- Joins a robot's upper-arm tube to its shoulder joint. Datum: the seam face, z = 0, with the tube toward +z.
- Joint side: a flange 123 mm across with a 104 mm bore. Its face has radial notches 1.5 mm deep with 30° flanks, at 22.5° steps, one left out.
- A two-part clamp grips both flanges. Each must be 2.6 mm thick at its 123 mm rim and widen at 30° down to a 116 mm neck.
- A rubber ring covers the clamp and needs a shoulder at z = 7.5, flush with the joint's 151 mm barrel.
- Tube: 108 mm outside, 3.5 mm wall, starting at z = 38; its mouth is bored to 102 mm, 9 mm deep.
- Load: 322 N m bending. The seam must end up square to the tube after joining, and the gap in its ridges in line with the gap at the tube's elbow end, so that the two joints' axes are parallel.
- Two power wires and a bus pair pass through.
- 3,000 a year.

Two round interfaces of different diameter make this a turned part, in 6061-T6 so that it welds to the tube. An 8 mm plug, 101.96 mm across, centres it in the bored mouth and backs the weld.

From the weld the outside flares from 108 to 151 mm and gives the rubber ring its shoulder at 7.5 mm. Rounded corners ease the flare at both ends. Inside, a 104 mm mouth matches the joint's bore, then tapers at 45° to 95 mm, which leaves 6.5 mm of wall beside the weld. The neck under the clamp has 6 mm.

Fifteen ridges, 4.5 mm long, sit in the outer ends of the notches and carry torque, and the gap in their row sets the only way to fit. Welding would pull a finished face out of square, so I cut the seam face and ridges after it, in one fixture with the elbow end's, which lines up the two gaps. At the tube's 3 mm mouth wall, 322 N m gives about 13 MPa.

The part in CadQuery (millimetres):

```python
"""Shoulder tube end."""

from math import cos, radians, sin, tan
import cadquery as cq

BARREL_R = 75.5  # barrel and port
BAND = 16  # width of a seam
CLAMP_R = 61.5  # flange radius
FIT = 0.02
LEAD = 0.5
FLANK, VEE_TIP, VEE_DEPTH = 30, 2.6, 3.5
TEETH = 16
TOOTH_H = 1.5
TOOTH_LENGTH = 4.5
TOOTH_ANGLES = [k * 360 / TEETH for k in range(1, TEETH)]  # one is left out, so a seam fits one way only
COLLAR_GAP = 0.5
UPPER_R, UPPER_WALL = 54, 3.5
END_LENGTH = 38  # from the seam to the weld
END_PLUG, MOUTH_SKIM = 8, 0.5  # an end's plug, and what is bored from the tube's wall to seat it
EDGE = 0.3

neck_r = CLAMP_R - VEE_DEPTH
throat_r = neck_r - 6


def polar(r, angle, z=0):
    return (r * cos(radians(angle)), r * sin(radians(angle)), z)


def slope(angle):
    return tan(radians(angle))


def face_teeth(inner, outer):
    """Radial teeth with 30 degree flanks, hanging from z = 0."""
    half = TOOTH_H / slope(FLANK)
    teeth = cq.Workplane("XY")
    for angle in TOOTH_ANGLES:
        across = cq.Plane(origin=polar(inner - 1, angle), xDir=polar(1, angle + 90), normal=polar(1, angle))
        tooth = (
            cq.Workplane(across)
            .polyline([(-half, 0), (0, -TOOTH_H), (half, 0)])
            .close()
            .extrude(outer - inner + 2)
        )
        teeth = teeth.add(tooth)
    ring = (
        cq.Workplane("XY", origin=(0, 0, -2 * TOOTH_H))
        .circle(outer)
        .circle(inner)
        .extrude(2 * TOOTH_H + 1)
    )
    return teeth.combine().intersect(ring)


def make_tube_end():
    low, weld = BAND / 2 - COLLAR_GAP, END_LENGTH
    plug = UPPER_R - UPPER_WALL + MOUTH_SKIM - FIT
    top = weld + END_PLUG
    mouth, far = throat_r, UPPER_R - UPPER_WALL - 3
    step = abs(far - mouth)
    shoulder_z, tube_z = low + 3.5, weld - 8

    # Outside corners of a clamp flange, from its face to its neck
    vee = [
        (CLAMP_R, 0),
        (CLAMP_R, VEE_TIP),
        (neck_r, VEE_TIP + VEE_DEPTH * slope(FLANK)),
    ]
    flare = [
        (neck_r, low),
        (BARREL_R - EDGE, low),
        (BARREL_R, low + EDGE),
        (BARREL_R, shoulder_z),
        (UPPER_R, tube_z),
        (UPPER_R, weld),
        (plug, weld),
        (plug, top - LEAD),
        (plug - LEAD, top),
    ]
    bore = [
        (far, top),
        (far, low + 4.5 + step),
        (mouth, low + 4.5),
        (mouth, LEAD),
        (mouth + LEAD, 0),
    ]
    body = (
        cq.Workplane("XZ")
        .polyline([*vee, *flare, *bore])
        .close()
        .revolve(360, (0, 0, 0), (0, 1, 0))
        .edges(cq.selectors.NearestToPointSelector((0, 0, shoulder_z)))
        .fillet(2)
        .edges(cq.selectors.NearestToPointSelector((0, 0, tube_z)))
        .fillet(8)
        .rotate((0, 0, 0), (0, 0, 1), 9)
    )
    return body.union(face_teeth(CLAMP_R - TOOTH_LENGTH, CLAMP_R))


result = make_tube_end()
```
